This is the main member of a drone's plug-in arm. Measure from its inner end. The first 75 mm sit in a clamp block bored 39.8 H7, with a vertical M6 lock bolt at 35 mm, which runs in an 8 mm sleeve. A 33.7 mm connector sits 24 mm deep in the inner end. At the outer end, 386 mm out, it meets the shoulder of a fork node, whose spigot goes 56 mm inside and takes two 4 mm blind rivets at 339 mm, one from above and one from below. A moulded skin with 40.3 mm saddles is bonded outside, beyond the block.

Two rotor pods lift 400 N together, 601 mm out, and uneven thrust twists it with 42 N m. Four 6 mm, two 4 mm and two 3 mm cables run inside, past the sleeve. Used in rain and soot. We build 300 a year.

Drawn 6061-T6 tube, 40 x 3 mm, suits the skin's saddles, and its 34 mm bore takes the connector and leaves room for the cables on both sides of the sleeve. The weakest section is at the lock bolt, where 8.1 mm holes go through top and bottom. If that section took the whole moment, 400 × 0.566 = 226 N m over 2,075 mm³ gives 109 MPa, less than half of the 240 MPa yield. The block shares it in practice.

Raw tube is too loose in diameter for a clamp that must hold 42 N m by friction. I turn the first 79 mm to 39.75 js7, which leaves only about 0.05 mm for the block to close. The seat runs 4 mm past the block and then tapers up over 3 mm, so there is no sharp step at the most loaded place. The seat is anodised so that it doesn't gall when the arm is plugged in; the bonded faces are primed.

CAD program (build123d, mm):

```python
"""Spar, drawn along y from the drone's centre, y = 0; its inner end is at y = 135, and z is up."""

from build123d import *

FORK = 535  # centre to the fork of an arm
LEAD_IN = 0.5
RIVET_HOLE = 4.1
BLOCK_Y = (130, 210)
BLOCK_BORE = 39.8
LOCK_Y = 170
SLEEVE_HOLE = 8.1
TUBE_D = 40
TUBE_START = 14
SPAR_WALL, SPAR_Y, SPAR_RIVET = 3, (135, FORK - TUBE_START), 474
SPAR_SEAT, SPAR_SEAT_END, SPAR_TAPER = BLOCK_BORE - 0.05, BLOCK_Y[1] + 4, 3  # turned end that the root block grips, js7 in H7, anodised and kept free of grease


def rounded(points, radius=0):
    """A flat face through the points, with its corners rounded."""
    face = Face(Wire.make_polygon(points))
    face = face if face.normal_at().Z > 0 else Face(Wire.make_polygon(points[::-1]))
    return face.fillet_2d(radius, face.vertices()) if radius else face


def rod(start, end, d):
    start, end = Vector(start), Vector(end)
    return Solid.make_cylinder(d / 2, (end - start).length, Plane(start, z_dir=end - start))


def upright(at, low, high, d):
    return rod((*at, low), (*at, high), d)


def lathed(profile):
    """The solid of revolution about z of a profile of radii and heights."""
    return Solid.revolve(Plane.XZ * rounded(profile), 360, Axis.Z)


(start, end), seat, outer, bore = SPAR_Y, SPAR_SEAT / 2, TUBE_D / 2, TUBE_D / 2 - SPAR_WALL
profile = [(bore, start), (seat - LEAD_IN, start), (seat, start + LEAD_IN), (seat, SPAR_SEAT_END), (outer, SPAR_SEAT_END + SPAR_TAPER), (outer, end), (bore, end)]
with BuildPart() as spar:
    add(lathed(profile), rotation=(-90, 0, 0))
    add([upright((0, LOCK_Y), -30, 30, SLEEVE_HOLE), upright((0, SPAR_RIVET), -30, 30, RIVET_HOLE)], mode=Mode.SUBTRACT)

result = spar.part
```
